Between a toy's flat lithium cell and the door of its battery bay there is a gap of 1.25 mm. Something must fill it so that the 6.5 g cell does not rattle, yet let the cell swell by 0.75 mm with age. The cell measures 20 x 24 mm. Seen from its centre, two hooks rise from the door's inner face 9.8 mm toward the front, and a battery connector begins 12.3 mm toward the rear. The piece must stay on the door when it is opened. 200,000 are needed a year.

The filler has to press lightly today and still give way later, which calls for soft open-cell foam. At 1.8 mm free thickness it is squeezed by 0.55 mm, about a third, in the new gap. When the cell has swollen, 0.5 mm of gap remains, and the foam can still close down to that without loading the pouch hard.

It is 12 x 16 mm, smaller than the cell, so it bears on the flat middle and not on the edges. Centred under the cell, it ends 1.8 mm short of the hooks and 4.3 mm short of the connector.

The pad is cut from adhesive-backed sheet on a steel-rule die and stuck to the door. Its corners have a 1 mm radius, so they are less likely to peel.

The part in CadQuery (millimetres):

```python
"""Battery cushion."""

import cadquery as cq

WALL = 1.0
CUSHION_W, CUSHION_L, CUSHION_T = 12, 16, 1.8   # soft open-cell foam, squeezed by a third
width = CUSHION_W
length = CUSHION_L
thickness = CUSHION_T

result = (
    cq.Workplane("XY")
    .rect(width, length)
    .extrude(thickness)
    .edges("|Z")
    .fillet(WALL)
)
```
